The roller head of a robot vacuum hangs on two trunnions, each lying in an open-topped cradle on the chassis. Design the piece that closes a cradle; we need 200,000 a year, two per robot.

Measure from the trunnion's axis and the cradle's centreline. The trunnion is 4 mm thick and rocks through 8 degrees. The cradle's flat top lies 2.15 above the axis. It has two bosses 5.2 across, 13 apart and square to the axis, with pilots for 2.2 mm thread-forming screws. The head's arm moves past on the outboard side, its inner face 4.8 from the centreline. The same piece should locate the head sideways, within 0.5 mm at each arm. If the robot comes to rest on its roller head, each trunnion pushes up with 20 N. Expect dust and hair.

Two surfaces rub here, the trunnion below and the arm at the side, so I choose acetal, which slides well against a moulded arm without grease. The piece is a flat plate, 9.1 × 19 × 2 mm, moulded in one half of a simple tool.

Its underside sits on the cradle 2.15 above the axis and leaves 0.15 over the trunnion. Half its width is 4.55, so the edge stands 0.25 from the arm; the pair of caps thus centres the head. The plate is symmetrical and fits either side, either way round.

Two 2.5 mm holes, 13 apart, clear the screws. With 20 N in the middle of that span the moment is 20 × 13/4 = 65 N mm. Over a section of 9.1 × 2 that gives 11 MPa, which is little for acetal. The corners are rounded to 2.5.

CAD program (build123d, mm):

```python
"""Pivot cap. Closes a trunnion's cradle, and locates the frame sideways by its arm.
Its underside is z = 0, which lies 2.15 above the trunnion's axis; that axis runs along x, and x = 0 is the cradle's centreline."""

from build123d import *

DRAFT = 0.6
THIN = 2
SMALL_CLEAR = 2.5
SMALL_BOSS = 5.2
FRAME_ARM_X = 32
CRADLE_X = 26
CAP_PITCH = 13


def oblong(w, h, *centres, r=0):
    with BuildSketch() as sketch:
        with Locations(*centres or [(0, 0)]):
            RectangleRounded(w, h, r) if r else Rectangle(w, h)
    return sketch.sketch


def disc(d, *centres):
    with BuildSketch() as sketch:
        with Locations(*centres or [(0, 0)]):
            Circle(d / 2)
    return sketch.sketch


def prism(sketch, start, end, draft=DRAFT, along="z"):
    """The sketch extruded from start to end, narrowing by the draft. It is drawn in (x, y), (y, z) or (x, z)."""
    plane, sign = {"z": (Plane.XY, 1), "x": (Plane.YZ, 1), "y": (Plane.XZ, -1)}[along]
    solid = extrude(sketch, abs(end - start), taper=draft, mode=Mode.PRIVATE)
    if (end - start) * sign < 0:
        solid = solid.mirror(Plane.XY)
    return solid.moved(plane.location * Pos(0, 0, start * sign))


def pad(*args, **words):
    add(prism(*args, **words))


def pocket(*args, **words):
    add(prism(*args, **words), mode=Mode.SUBTRACT)


with BuildPart() as cap:
    pad(oblong(2 * (FRAME_ARM_X - CRADLE_X - 1.45), CAP_PITCH + SMALL_BOSS + 0.8, r=2.5), 0, THIN, 0)
    pocket(disc(SMALL_CLEAR, (0, CAP_PITCH / 2), (0, -CAP_PITCH / 2)), 0, THIN, 0)

result = cap.part
```
